The pen of a plotter rides up and down on this slide, and the slide's weight rests on the paper through the pen. The writing force must go down to 1 N, and everything else on the slide already weighs about 0.5 N, so keep it light.

Datum is the centre of the rail block behind it, which has four M3 threads, 15 mm across by 10 mm high. In front, a pen holder is screwed on at 16.5 mm below and 15.5 mm above, on the centre line. Behind, a lifting shoe takes two M3 screws 7.5 mm either side, 44.3 mm up, and a spring post takes one M3, 12.5 mm right and 33.5 mm up. A fixed 5 mm motor shaft reaches through the slide's plane, 25 mm up when the pen is raised; the slide then sinks up to 10 mm. A fixed pointer begins 17.5 mm right of centre. One per machine, 1,500 machines a year.

Weight decides the material. In 3 mm aluminium the plate weighs about 19 g. In steel it would be some 56 g, and the slide would press with more than 1 N before any spring acts. Thinner aluminium would cost thread length: 3 mm gives M3 screws six turns.

It is a flat laser-cut blank, 32 x 83.5 mm, with no bends. Half its width is 16 mm, so it passes the pointer with 1.5 mm to spare.

The motor's shaft needs a slot, because the plate moves past it. It is 6.5 mm wide, which leaves 0.75 mm on each side, and 23 mm long, more than the 10 mm stroke and the shaft's thickness together.

Screws into the rail block pass through 3.4 mm holes. Holder, shoe and spring post screw into threads cut in the plate itself, made in a jig after the laser. Four further 4.5 mm holes are left open. The plate is anodised.

The part in CadQuery (millimetres):

```python
"""Pen plate. Rides on an MGN9C block; the lift motor's shaft stands in its slot.

z is the height above the table with the pen raised: the rail block's centre is at y = 0, z = 98.5. Right is -y. The front face is at x = 0, the back at x = 3.
"""

import math
import cadquery as cq

PLATE = 3
CORNER_R = 2
M3 = 3
CLEAR_M3 = 3.4
BLOCK_ACROSS = 15
SHORT_BLOCK_PITCH = 10
Z_MOTOR_Z = 123.5
Z_BLOCK_Z = 98.5
PEN_PLATE_WIDTH, PEN_PLATE_BOTTOM, PEN_PLATE_TOP = 32, 68, 151.5
PEN_SLOT_WIDTH, PEN_SLOT_Z = 6.5, (120, 143)
SPARE_HOLE, SPARE_HOLES = 4.5, [(0, 147.3), (-10, 74.3), (10, 74.3), (0, 72.3)]
CAM_NOSE_R = 3.5
CAM_ARM = 12.5
CAM_REST = 10
CAM_NOSE_UP = CAM_ARM * math.cos(math.radians(CAM_REST))
SHOE_HEIGHT = 7
SHOE_SCREWS = (-7.5, 7.5)
SHOE_Z = Z_MOTOR_Z + CAM_NOSE_UP + CAM_NOSE_R + SHOE_HEIGHT / 2
UPPER_ANCHOR_Y = -12.5
UPPER_ANCHOR_Z = 132
HOLDER_SCREW_Z = (82, 114)


def square(along, across, at=(0, 0)):
    """The corners of a rectangular hole pattern."""
    return [(at[0] + a * along / 2, at[1] + b * across / 2) for a in (-1, 1) for b in (-1, 1)]


Z_BLOCK_SCREWS = square(BLOCK_ACROSS, SHORT_BLOCK_PITCH, (0, Z_BLOCK_Z))

plate = (
    cq.Workplane("YZ")
    .moveTo(0, (PEN_PLATE_BOTTOM + PEN_PLATE_TOP) / 2)
    .rect(PEN_PLATE_WIDTH, PEN_PLATE_TOP - PEN_PLATE_BOTTOM)
    .extrude(PLATE)
    .edges("|X")
    .fillet(CORNER_R)
)

slot = (
    cq.Workplane("YZ")
    .pushPoints([(0, sum(PEN_SLOT_Z) / 2)])
    .slot2D(PEN_SLOT_Z[1] - PEN_SLOT_Z[0], PEN_SLOT_WIDTH, 90)
    .extrude(PLATE)
)

# Spare holes overlap near the bottom edge, so each pattern is cut as solids
spare_holes = cq.Workplane("YZ")
plate = (
    plate.cut(slot)
    .faces(">X")
    .workplane(origin=(0, 0, 0))
    .pushPoints(SPARE_HOLES)
    .hole(SPARE_HOLE)
    .pushPoints(Z_BLOCK_SCREWS)
    .hole(CLEAR_M3)
    .pushPoints([(0, z) for z in HOLDER_SCREW_Z] + [(y, SHOE_Z) for y in SHOE_SCREWS] + [(UPPER_ANCHOR_Y, UPPER_ANCHOR_Z)])
    .hole(M3)
)

result = plate
```
